- Passes torque between the first two stages of an actuator's gearbox.
- Datum: its shaft's axis; z = 0 on the lower shim.
- Shaft: 6.02 mm, turns with this part.
- Driving pinion: module 0.8, 15 teeth, shift +0.4, 24.4 mm away, z 0.4 to 6.9.
- Driven wheel: module 1, 39 teeth, shift -0.35, 26 mm away, z 6.2 to 12.2. It can float 0.5 mm up, and its tips reach 20.15 mm from its own axis.
- Upper shim: 12 mm across, loose on the shaft, can't rise past z = 14.0. It must never drop onto the driven wheel. End float wanted: 0.5 mm.
- Pressure angle 20°.
- Torque: 0.9 N m rated, 1.3 N m at overload; 1,190 rpm, in grease.
- Needed: 20,000 a year.

The centre distances fix 46 teeth for the wheel and 13 for the pinion. I make both as one piece, so the torque never crosses a press fit. The shape is two straight levels, which a powder press forms directly. Sintered steel is then hardened and the 6 mm bore ground, for a 0.02 mm press on the shaft.

The wheel is 5 mm wide. Floated fully up, it still clears the driven wheel's underside by 0.7 mm.

The pinion is 8.5 mm long, more than the 6 mm face it drives. The driven wheel's tips sweep 0.15 mm under the shim's edge, so the pinion's end holds the shim up at z = 13.5, at least 0.8 mm clear. At overload its teeth carry 1.3 / 0.0065 = 200 N, about 110 MPa in bending over that face. A shift of +0.35 keeps the 13 teeth from being undercut.

CAD program (CadQuery, mm):

```python
"""First cluster."""

import math
import cadquery as cq


def polar(r, angle):
    return (r * math.cos(math.radians(angle)), r * math.sin(math.radians(angle)))


def slope(angle):
    return math.tan(math.radians(angle))


STAGE_1 = (0.8, 15, 46, 0.4)
STAGE_2 = (1, 13, 39, 0.35)
PRESSURE_ANGLE, BACKLASH, GEAR_LEAD_IN = 20, 0.06, 0.3  # backlash: off each gear's tooth
BUSH_D = 6
WHEEL_1_W = 5
FIRST_L = 13.5


def gear_outline(module, teeth, shift, z):
    """Involute teeth, with a tooth on +x."""
    pitch_r = module * teeth / 2
    base_r = pitch_r * math.cos(math.radians(PRESSURE_ANGLE))
    tip_r, root_r = pitch_r + module * (1 + shift), pitch_r - module * (1.25 - shift)
    foot_r = max(base_r, root_r + 0.22 * module)

    def involute(r):
        pressure = math.acos(base_r / r)
        return math.tan(pressure) - pressure

    def half_tooth(r):
        thick = module * (math.pi / 2 + 2 * shift * slope(PRESSURE_ANGLE)) - BACKLASH
        return math.degrees(thick / (2 * pitch_r) + involute(pitch_r) - involute(r))

    radii = [foot_r + (tip_r - foot_r) * k for k in (0, 0.15, 0.4, 0.7, 1)]
    step = 360 / teeth
    outline = cq.Workplane("XY", origin=(0, 0, z))
    for k in range(teeth):
        mid = k * step
        outline = (
            outline
            .spline([polar(r, mid - half_tooth(r)) for r in radii])
            .threePointArc(polar(tip_r, mid), polar(tip_r, mid + half_tooth(tip_r)))
            .spline([polar(r, mid + half_tooth(r)) for r in radii[::-1]])
            .threePointArc(polar(root_r, mid + step / 2), polar(foot_r, mid + step - half_tooth(foot_r)))
        )
    return outline.close()


def pinion_outline(stage, z):
    module, teeth, _, shift = stage
    return gear_outline(module, teeth, shift, z)


def wheel_outline(stage, z):
    module, _, teeth, shift = stage
    return gear_outline(module, teeth, -shift, z)


wheel = STAGE_1
wheel_w = WHEEL_1_W
pinion = STAGE_2
length = FIRST_L

result = (
    wheel_outline(wheel, 0).extrude(wheel_w)
    .union(pinion_outline(pinion, wheel_w).extrude(length - wheel_w))
    .faces("<Z").workplane(origin=(0, 0, 0))
    .cskHole(BUSH_D, BUSH_D + 2 * GEAR_LEAD_IN, 90)
)
```
